This open-topped box holds a drone's show computer, 50 × 26 × 24 mm, which talks by Wi-Fi from between two frame plates 35 mm apart. It stands on the lower plate, and a lid that adds 6.5 mm closes it; both plate and lid are held with 2.9 mm tapping screws, and under the plate a cage fills the space behind y = +1 mm, measured rearward from the box's centre, so a screwdriver must pass in front of it. Leads of up to 2.4 mm leave the computer's two short ends at y = -9, and a third leaves at y = 6 and turns to the rear at x = 31, all at 22 mm above the plate and with plugs already fitted; 200 boxes are needed a year.

The Wi-Fi signal has to pass the walls, which rules out metal. Sintered PA12 lets it through and needs no mould for 200 a year.

The box is 73 × 32 × 27.5 mm with 1.6 mm walls. With the lid it is 34 mm high, 1 mm less than the gap between the plates. The computer lies between two screw pillars, with 1.5 mm at each end.

The pillars have one 2.3 mm hole each, right through at x = ±30, so the same hole takes the plate's screw from below and the lid's from above. They stand at y = -3, which puts the screws 4 mm in front of the cage.

Plugs wouldn't pass closed holes. The three lead openings are therefore 4 mm slots, open to the top, and the leads are laid in before the lid goes on. Shallow grooves run round the outside.

CAD program (FreeCAD, mm):

```python
"""Radio case."""

import FreeCAD as App
import Part
from FreeCAD import Vector

TAPPING_PILOT = 2.3
CASE_SIZE = (73, 32, 27.5)
CASE_WALL = 1.6
CASE_GROOVES, CASE_GROOVE, CASE_SCREW, CASE_LEAD_Y, CASE_LEAD_Z = (10.5, 17), 0.7, 30, -9, 22
CASE_DATA = (31, 6)
CASE_SLOT = 4
CASE_SCREW_Y = -3  # a driver passes in front of the cage


def bore(d, depth, locations):
    """A hole down from each location."""
    return [Part.makeCylinder(d / 2, depth, p, Vector(0, 0, -1)) for p in locations]


def box(length, width, height, x=0, y=0, z=0):
    """A box centred on x and y, standing on z."""
    return Part.makeBox(length, width, height, Vector(x - length / 2, y - width / 2, z))


def rounded_box(length, width, height, radius, z=0):
    """A box with rounded upright edges."""
    b = box(length, width, height, z=z)
    uprights = [e for e in b.Edges if abs(e.CenterOfMass.z - z - height / 2) < 1e-6]
    return b.makeFillet(radius, uprights)


width, depth, height = CASE_SIZE
case = rounded_box(width, depth, height, 1.5)
for z in (*CASE_GROOVES, height):
    groove = box(width + 2, depth + 2, CASE_GROOVE, z=z - CASE_GROOVE)
    core = rounded_box(width - CASE_GROOVE * 1.5, depth - CASE_GROOVE * 1.5, CASE_GROOVE, 1, z - CASE_GROOVE)
    case = case.cut(groove.cut(core))
case = case.cut(box(width - 2 * CASE_WALL, depth - 2 * CASE_WALL, height - CASE_WALL, z=CASE_WALL))

pillars = [box(9, 7, height, x, CASE_SCREW_Y) for x in (-CASE_SCREW - 1, CASE_SCREW + 1)]  # screw pillars
case = case.fuse(pillars).removeSplitter()
case = case.cut(bore(TAPPING_PILOT, height, [Vector(x, CASE_SCREW_Y, height) for x in (-CASE_SCREW, CASE_SCREW)]))

# slots, open to the lid: the leads are laid in with their plugs on
slot_z = CASE_LEAD_Z - CASE_SLOT / 2
case = case.cut(box(width + 2, CASE_SLOT, height, 0, CASE_LEAD_Y, slot_z))
case = case.cut(box(CASE_SLOT, 2 * CASE_SLOT, height, CASE_DATA[0], depth / 2, slot_z))

result = case.removeSplitter()
Part.show(result)
```
